In the middle of a steel load plate a camera looks up through a 117 mm hole. Round it lie twelve countersunk screw heads, 18 mm wide and flush, on a 139 mm circle. This part covers the heads on one half of the circle; they lie at 15°, 45° and 75° to each side of its middle. A rubber mat 3 mm thick surrounds it with a round opening of 160.6 mm, and racks rest on that mat, never on this part. It must come off for service, mustn't narrow the camera's view, and should make the centre easy to see. With two on each machine, 800 are needed a year.

The screw heads reach from 60.5 to 78.5 mm radius, so a flat band from 59 to 80 mm hides them and stays outside the 117 mm hole. It also fits the mat's opening with 0.3 mm all round, or about 0.23 mm once coated.

Aluminium sheet of 2.66 mm, with about 0.07 mm of powder coat on each face, leaves the cover 0.2 mm below the mat, so the rack bears on rubber alone. It's laser-cut and then powder-coated blue to mark the centre. One countersunk M3 screw at 70 mm radius holds it, midway between two of the large heads, where the plate is solid. A single screw is enough because the mat's edge stops the half ring from swinging round it. Each end is cut back 0.5 mm, so two halves meet with a 1 mm gap, of which the coat leaves about 0.86 mm, and has a small nick at its inner corner.

The model, in CadQuery:

```python
"""Trim ring half."""

import cadquery as cq

T_TRIM = 2.66
CLEAR = {3: 3.4, 4: 4.5, 5: 5.5, 6: 6.6, 8: 9, 10: 11}
SINK = 2.24  # ISO 10642 head, in diameters
TRIM_D, TRIM_BORE, TRIM_GAP, TRIM_NICK, TRIM_SCREW_R = 160, 118, 1, 6, 70


def sunk_holes(body, points, d):
    """For countersunk screws, from the workplane's side."""
    return body.pushPoints(points).cskHole(CLEAR[d], SINK * d, 90)


half = (
    cq.Workplane("XY")
    .circle(TRIM_D / 2)
    .circle(TRIM_BORE / 2)
    .extrude(T_TRIM)
    .faces(">Z")
    .workplane(origin=(0, 0, T_TRIM))
    .pushPoints([(0, -TRIM_BORE / 2), (0, TRIM_BORE / 2)])
    .polygon(4, 2 * TRIM_NICK)
    .cutThruAll()
    .moveTo(TRIM_GAP / 2 - TRIM_D / 2, 0)
    .rect(TRIM_D, 2 * TRIM_D)
    .cutThruAll()
)
half = sunk_holes(half, [(TRIM_SCREW_R, 0)], 3)

result = half
```
